Two neighbouring AAA cells, 10.55 mm apart and pointing opposite ways, must be joined in series at the end wall of a toy's battery bay, one through its plus button and the other through a 3.6 mm coil spring soldered on, at 2 to 4 N and up to 0.8 A. Measured from the wall's free edge, the cell axes lie 3 mm up and a ledge over the plus cell begins at 6.1; the wall is 1.6 mm thick at the edge, and outside, in line with one of the cells, it has a catch 2 mm wide and 0.35 proud, with a ramp toward the edge and its holding face 7.4 mm up. The piece is pushed on by hand from the free edge, and 200,000 are needed a year.

One strip can do the whole job if it straddles the wall. I blank it from 0.2 mm stainless spring steel and bend it on a multi-slide, which suits 200,000 a year, and nickel-plate it for contact and solder.

Inside, a plate 15.55 mm wide reaches across both cells, 10.55 between axes plus 2.5 mm beyond each. It ends 5.6 mm up, which covers the axes at 3 and stays under the ledge at 6.1.

The strip turns round the wall's edge with inner radii of 0.8 mm, and leaves 1.8 mm between its legs for the wall. Outside it stays full width for only 2.2 mm. From there a single tag, 5 mm wide, climbs to 8.8 over the catch.

The tag's window is 2.4 by 2.2 mm, 0.2 larger than the catch at its sides and above it. Its upper edge drops behind the holding face and keeps the contact from being pulled off.

The part in CadQuery (millimetres):

```python
"""Bridge contact."""

import cadquery as cq

FIT = 0.2  # play between the catch and the tag's window
CELL_PITCH = 10.55
BAY_END = 1.8
STRIP_T, STRIP_R, CONTACT_W, CONTACT_TAG, CONTACT_JAW, CONTACT_PLATE = 0.2, 0.8, 5, 8.8, 2.2, 5.6  # the contacts
CATCH_Z = 7.4
CATCH_W = 2
CATCH_H = 1.8
width = CELL_PITCH + CONTACT_W
tag_x = CELL_PITCH / 2

half, bend = STRIP_T / 2, STRIP_R + STRIP_T / 2
line = (
    cq.Workplane("YZ")
    .moveTo(-BAY_END - half, CONTACT_JAW)
    .lineTo(-BAY_END - half, 0)
    .tangentArcPoint((bend, -bend))
    .lineTo(half - bend, -bend)
    .tangentArcPoint((bend, bend))
    .lineTo(half, CONTACT_PLATE)
)
strip = (
    cq.Workplane("XY", origin=(0, -BAY_END - half, CONTACT_JAW))
    .rect(width, STRIP_T)
    .sweep(line)
)
tag = (
    cq.Workplane("XZ", origin=(tag_x, -BAY_END, 0))
    .moveTo(0, (CONTACT_JAW + CONTACT_TAG) / 2)
    .rect(CONTACT_W, CONTACT_TAG - CONTACT_JAW)
    .moveTo(0, CATCH_Z - CATCH_H / 2)
    .rect(CATCH_W + 2 * FIT, CATCH_H + 2 * FIT)
    .extrude(STRIP_T)
)

result = strip.union(tag)
```
